This link keeps a robot's tool level. It joins a fixed post to a lever, 1,200 mm between centres, and carries 10 kN in push and pull.

Depths count back from the link's front face. Lower end: two tapered roller bearings 40 × 68 × 19 with a 10 mm spacer between them, a 48 × 62 × 8 lip seal behind, and in front a screwed cap of 104 mm with six M6 on an 85 mm circle. Cap spigot, bearings, cage room and seal take 74 mm. Upper end: a pressed 40 mm pin with a 44 mm seat, held from behind by a 58 mm washer.

The robot's arm lies beside the link. Leant back, its wall is 24 mm short of the line of centres at 234 mm from the lower end and 12 mm past it at 679 mm. Below about 180 mm the wall is hollowed for the lower eye: the hollow's floor lies 76 mm from the eye's centre, and its lip leaves 12 mm in front of the link for the cap. Keep 20 mm clear of that wall and of the floor. From about 800 to 1,050 mm the arm also lies behind the link, 59 mm back; keep 10 mm clear there. 200 a year.

A straight link would hit the arm, since the arm's wall crosses the line of centres. So the shank bows away from it, by 97 mm at the middle, and stays more than 20 mm clear. The lower eye, 54 mm in radius, clears the hollow's floor by 22 mm.

The bow turns the pull into bending: 10 kN × 97 mm = 970 N m. I give the shank an I-section, 74 mm high and 44 mm deep, with flanges of about 10 mm, 7 mm at the thinnest, and a 17 mm web. Bending and pull together come to about 40 MPa, low for ductile iron.

Sand casting suits a bowed link with two thick eyes at 200 a year. The mould parts at half the shank's depth, and the pockets draw to both sides with 1.5° of draft. A cross rib stands at the middle, and next to each eye the shank is solid for nearly 40 mm.

The lower eye is 108 mm across and 74 mm deep, bored 68 mm with a 62 mm step for the seal, which also stops the inner bearing. The upper eye is 48 mm deep with a 40 mm bore. Both front faces lie in one plane and are bored from the same side.

The part in CadQuery (millimetres):

```python
"""Curved rod. The lower end's axis is at x = 0, the upper end's at x = 1200, and the arm lies on the -y side.
z counts from the robot's middle plane: the link's front face is at z = 194 and looks toward +z."""

import math
import cadquery as cq

ARM_L = 1200
DRAFT = 1.5
LEAD_IN = (1, 1)
EDGE_BREAK = 0.5  # on the cut edges that a hand meets
PITCH = {6: 1}
CLEAR = {6: 6.6}
TAP_DRILL = {6: 5}


def drafted(face, parting, height, edge):
    """The face drawn out to one side of a mould's parting, with draft, its rim rounded."""
    half = cq.Workplane("XY").placeSketch(face).extrude(abs(height), taper=DRAFT).faces(">Z").edges().fillet(edge)
    if height < 0:
        half = half.mirror("XY")
    return half.translate((0, 0, parting))


def turned(profile, x):
    """A closed profile of (radius, z), revolved about the upright axis at x."""
    return cq.Workplane("XZ", origin=(x, 0, 0)).polyline(profile).close().revolve(360, (0, 0), (0, 1))


def faced_eye(radius, low, parting, high, x):
    """A drafted boss whose two faces are milled, and their rims broken."""
    back, front = (radius - math.tan(math.radians(DRAFT)) * abs(z - parting) for z in (low, high))
    return turned([(0, low), (back - EDGE_BREAK, low), (back, low + EDGE_BREAK), (radius, parting),
                   (front, high - EDGE_BREAK), (front - EDGE_BREAK, high), (0, high)], x)


class Pivot:
    """Two tapered roller bearings on a pin, under a screwed cap."""
    bearing = (40, 68, 19)  # bore, outside, width: 32008
    seal = (48, 62, 8)
    spacer = 10
    nut = (58, 10, 1.5)  # outside, thickness, pitch: KM8
    cage = (46, 4)  # the largest diameter that may touch a cone's small end, and the room that its cage needs there
    cap_circle = 85

    stack = 2 * bearing[2] + spacer
    spigot = cage[1] + nut[1]  # the cap's spigot with its shim, which is peeled to set the preload
    width = spigot + stack + cage[1] + seal[2]


EYE_R = 54
ROD_FAR, ROD_NEAR = 148, 194  # the shank's back and the eyes' front faces, from the robot's middle plane
PIN_EYE_L = ROD_NEAR - ROD_FAR + 2

ROD_PARTING, ROD_PANEL_DEPTH = (ROD_FAR + ROD_NEAR) / 2, 9
CURVED_ROD_BOW, CURVED_ROD_HALF, CURVED_ROD_R = 128, 37, 1400
ROD_FLANGE = 10
CURVED_ROD_RIBS = (86, 598, 1118)
RIB_HALF = 7

mid = ARM_L / 2
slope = CURVED_ROD_BOW / mid
bend = CURVED_ROD_R * math.sin(math.atan(slope))


def rise(x):
    """The height of the rod's centre line, before its crown is rounded."""
    return CURVED_ROD_BOW - slope * abs(x - mid)


def bowed(line, half, bend_radius, radius):
    """A strip of the curved rod, half wide to each side of its centre line, which runs toward +x."""
    corners = [(x, y - half) for x, y in line] + [(x, y + half) for x, y in reversed(line)]
    return (
        cq.Sketch()
        .polygon([*corners, corners[0]])
        .vertices("not (<X or >X)")
        .fillet(bend_radius)
        .reset()
        .vertices("<X or >X")
        .fillet(radius)
        .reset()
    )


# the shank
shank = bowed([(0, rise(0)), (mid, CURVED_ROD_BOW), (ARM_L, rise(ARM_L))], CURVED_ROD_HALF, CURVED_ROD_R, 8)
body = drafted(shank, ROD_PARTING, ROD_NEAR - 2 - ROD_PARTING, 4).union(
    drafted(shank, ROD_PARTING, ROD_FAR - ROD_PARTING, 4)
)

# a panel from each eye to the crown, sunk from both sides
half = CURVED_ROD_HALF - ROD_FLANGE
top = rise(mid - bend / 2)
lower_eye, upper_eye = CURVED_ROD_RIBS[0] + RIB_HALF, CURVED_ROD_RIBS[2] - RIB_HALF
for line in (
    [(lower_eye, rise(lower_eye)), (mid - bend / 2, top), (CURVED_ROD_RIBS[1] - RIB_HALF, top)],
    [(CURVED_ROD_RIBS[1] + RIB_HALF, top), (mid + bend / 2, top), (upper_eye, rise(upper_eye))],
):
    panel = bowed(line, half, CURVED_ROD_R * 0.7, half - 7)
    body = body.cut(drafted(panel, ROD_NEAR, -2 - ROD_PANEL_DEPTH, 4))
    body = body.cut(drafted(panel, ROD_FAR - 1, 1 + 2 * ROD_PANEL_DEPTH, 4))

# the eyes
eye_back, pin_back = ROD_NEAR - Pivot.width, ROD_NEAR - PIN_EYE_L
body = body.union(faced_eye(EYE_R, eye_back, ROD_PARTING, ROD_NEAR, 0))
body = body.union(faced_eye(EYE_R - 2, pin_back, ROD_PARTING, ROD_NEAR, ARM_L))

# the stepped bearing bore and the pin's bore, each with a lead-in and a broken far edge
bearing_r, seal_r, pin_r = Pivot.bearing[1] / 2, Pivot.seal[1] / 2, Pivot.bearing[0] / 2
shoulder = ROD_NEAR - Pivot.spigot - Pivot.stack
body = body.cut(
    turned([(0, ROD_NEAR), (bearing_r + LEAD_IN[0], ROD_NEAR), (bearing_r, ROD_NEAR - LEAD_IN[1]),
            (bearing_r, shoulder), (seal_r, shoulder), (seal_r, eye_back + EDGE_BREAK),
            (seal_r + EDGE_BREAK, eye_back), (0, eye_back)], 0)
)
body = body.cut(
    turned([(0, ROD_NEAR), (pin_r + LEAD_IN[0], ROD_NEAR), (pin_r, ROD_NEAR - LEAD_IN[1]),
            (pin_r, pin_back + EDGE_BREAK), (pin_r + EDGE_BREAK, pin_back), (0, pin_back)], ARM_L)
)

# the cap's tapped holes, and small holes by which the casting is screwed to the machine's table
result = (
    body.copyWorkplane(cq.Workplane("XY", origin=(0, 0, ROD_NEAR)))
    .polarArray(Pivot.cap_circle / 2, 30, 360, 6)
    .hole(6, 12)
    .polarArray(Pivot.cap_circle / 2, 30, 360, 6)
    .hole(TAP_DRILL[6], 12 + 3 * PITCH[6])
    .pushPoints([(125, 26), (1085, 26)])
    .hole(CLEAR[6])
)
```
